Joins a drone's folding rear arm to its frame. Origin: the upright hinge pin at tube height; x outward along the open arm; mm.

- Frame: two plates, with faces at z -5 and z 23. Both have screw holes for M3 at x -45 and -59, and the lower one also takes 2.5 mm dowels at x -40.5 and -63.5.
- Arm knuckle: 36.9 high over its bushes, barrel radius 12, on a 5 mm pin with an 8.5 x 1.5 head. It turns 45° and stops on flats 12.5 from the pin.
- Lock bolt: 5 mm, 23 long, along x at z -15.6. Its nose is 9 from the pin when shut, and moves up to 1 further in as it wears. It withdraws 3.5 against a spring 12 long, 8 of it inside the bolt's tail. A thumb knob reaches it from below by a stem 6.6 x 4.6 at x -22.
- Cable: its plug, 10.2 x 5.2, passes from frame to arm.
- Load: 100 N upward, 267 from the pin, in a hard landing.
- 240 a year, outdoors.

The landing gives 26.7 N m, which has to pass from a pin into two plates. I mill the fork from a block of 6061-T6 and anodise it, since lugs, bores and stop faces must stay true to each other.

Two lugs, 4.5 mm thick and 37 mm apart, hold the knuckle with 0.1 mm of play. Behind the hinge the body splits into two tangs that lie against the plates. They narrow from 21 to 10 mm. At the outer screws the moment has grown to 31 N m. With their centres 23.5 mm apart each tang carries about 1.3 kN there, or 42 MPa beside the hole. The weak spot is the post that joins lugs and tangs. The lower lug lies 18 mm below its tang, and the pin pulls it outward with 26.7 N m / 41.5 mm, or 0.64 kN. Beside the cable slot the post is 6.5 mm thick, and only two cheeks are left of it, each 3.75 mm wide in front and 1.55 mm behind. If they take all the bending, it is 0.64 kN x 25.25 mm less the tang's 1.24 kN x 7.25 mm, or 7.2 N m. Their section modulus is 34 mm³ together, so they see about 210 MPa against a yield of 240. That holds, but with little to spare. The dowels sit in the lower tang only and set the arm's direction.

The bolt's bore runs in a block under the tangs and ends at x -36, so the spring has a solid floor. A slot 11.1 mm long below it gives the knob's stem its travel. The cable slot is 13.5 x 8.5 mm at z 4.5, clear of the bolt. Pocket corners have 3 mm radii for the cutter.

CAD program (FreeCAD, mm):

```python
"""Rear fork."""

import math
import FreeCAD as App
import Part
from FreeCAD import Vector

REAR_Z = 110
LOWER_TOP = 105
FRAME_GAP = 28
UPPER_Z = LOWER_TOP + FRAME_GAP
DOWEL_D = 2.5
DOWEL_PRESS = 0.02
FORK_W, FORK_H, LUG_T, FORK_NOSE_R, LUG_CHAMFER = 21, 46, 4.5, 9, 0.8
STOP_X, RECESS_X, RECESS_H, POST_X, BLOCK_X, TAPER_X, TANG_X, TANG_W = -12.5, -19.5, 24.6, -26, -37.5, (-22, -32), -66.5, 10
FORK_SCREWS_X, FORK_DOWELS_X, WIRE_SLOT, WIRE_OFFSET, INSIDE_R = (-45, -59), (-40.5, -63.5), (13.5, 8.5), 4.5, 3  # the slot passes an XT30 plug
PIN_D = 5
PIN_HEAD_D = 8.5
PIN_HEAD_H = 1.5
BOLT_D = 5
BOLT_Z = -15.6
BOLT_SCREW_X = -22
BOLT_TRAVEL = 3.5
BOLT_FLOOR_X = -36
BOLT_RESERVE = 1
STEM_W = 4.6
STEM_L = 6.6
BARREL_R = 12


def polygon(corners):
    """A face through the corners, each a point and its fillet radius."""
    points = [Vector(*p) for p, r in corners]
    edges, ends = [], []
    for i, (p, (_, r)) in enumerate(zip(points, corners)):
        if r == 0:
            ends.append((p, p))
            continue
        a = (points[i - 1] - p).normalize()
        b = (points[(i + 1) % len(points)] - p).normalize()
        half = a.getAngle(b) / 2
        start, end = p + a * (r / math.tan(half)), p + b * (r / math.tan(half))
        middle = p + (a + b).normalize() * (r / math.sin(half) - r)
        ends.append((start, end))
        edges.append((i, Part.Arc(start, middle, end).toShape()))
    arcs = dict(edges)
    outline = []
    for i, (start, end) in enumerate(ends):
        outline.append(Part.LineSegment(ends[i - 1][1], start).toShape())
        if i in arcs:
            outline.append(arcs[i])
    return Part.Face(Part.Wire(outline))


def slot(centre, along, across, length, width):
    """A slot's face, by its overall length and width."""
    a, b, tip = along * ((length - width) / 2), across * (width / 2), along * (length / 2)
    return Part.Face(Part.Wire([
        Part.LineSegment(centre - a - b, centre + a - b).toShape(),
        Part.Arc(centre + a - b, centre + tip, centre + a + b).toShape(),
        Part.LineSegment(centre + a + b, centre - a + b).toShape(),
        Part.Arc(centre - a + b, centre - tip, centre - a - b).toShape(),
    ]))


def slab(x, y, z):
    """A box between three pairs of bounds."""
    (x0, x1), (y0, y1), (z0, z1) = map(sorted, (x, y, z))
    return Part.makeBox(x1 - x0, y1 - y0, z1 - z0, Vector(x0, y0, z0))


def rod(d, start, end):
    """A cylinder between two points."""
    way = Vector(*end) - Vector(*start)
    return Part.makeCylinder(d / 2, way.Length, Vector(*start), way)


def post(d, at, z0, z1):
    return rod(d, (*at[:2], z0), (*at[:2], z1))


def root_span(z):
    """Where the two frame plates lie, in the hinge's own heights."""
    return LOWER_TOP - z, UPPER_Z - z


low, high = root_span(REAR_Z)
top, gap, step = FORK_H / 2, FORK_H / 2 - LUG_T, RECESS_H / 2

half = [(BARREL_R, FORK_W / 2, FORK_NOSE_R), (TAPER_X[0], FORK_W / 2, 0), (TAPER_X[1], TANG_W / 2, 8), (TANG_X, TANG_W / 2, 4)]
plan = polygon([((x, y, -top), r) for x, y, r in half] + [((x, -y, -top), r) for x, y, r in reversed(half)])
piece = plan.extrude(Vector(0, 0, FORK_H))
piece = piece.makeChamfer(LUG_CHAMFER, [e for e in piece.Edges if e.CenterOfMass.z > top - 0.01])

# Behind the post only the two tangs and the bolt's block are left.
back = TANG_X - 8
rooms = [[(back, low + LUG_T), (POST_X, low + LUG_T), (POST_X, high - LUG_T), (back, high - LUG_T)],
         [(back, -top - 8), (BLOCK_X, -top - 8), (BLOCK_X, -step), (POST_X, -step), (POST_X, low), (back, low)]]
for room in rooms:
    side = polygon([((x, -FORK_W, z), INSIDE_R + 0.05 if x > back + 1 else 0) for x, z in room])
    piece = piece.cut(side.extrude(Vector(0, 2 * FORK_W, 0)))

for tool in [
    slab((STOP_X, 20), (-20, 20), (-gap, gap)),
    slab((RECESS_X, 0), (-20, 20), (-step, step)),
    post(PIN_D, (0, 0), -top, top),
    post(PIN_HEAD_D + 0.5, (0, 0), top - PIN_HEAD_H, top),
    *(post(3, (x, 0), low, high) for x in FORK_SCREWS_X),
    *(post(DOWEL_D - DOWEL_PRESS, (x, 0), low, low + LUG_T + 1) for x in FORK_DOWELS_X),
]:
    piece = piece.cut(tool)

wire_slot = slot(Vector(RECESS_X, 0, WIRE_OFFSET), Vector(0, 1, 0), Vector(0, 0, 1), *WIRE_SLOT)
piece = piece.cut(wire_slot.extrude(Vector(POST_X - RECESS_X - 1.5, 0, 0)))
piece = piece.cut(rod(BOLT_D, (0, 0, BOLT_Z), (BOLT_FLOOR_X, 0, BOLT_Z)))

# slot for the knob's stem
stem_slot = slot(Vector(BOLT_SCREW_X + (BOLT_RESERVE - BOLT_TRAVEL) / 2, 0, -FORK_H / 2), Vector(1, 0, 0), Vector(0, 1, 0),
                 STEM_L + BOLT_TRAVEL + BOLT_RESERVE, STEM_W + 0.4)
piece = piece.cut(stem_slot.extrude(Vector(0, 0, FORK_H / 2 + BOLT_Z)))

result = piece.removeSplitter()
Part.show(result)
```
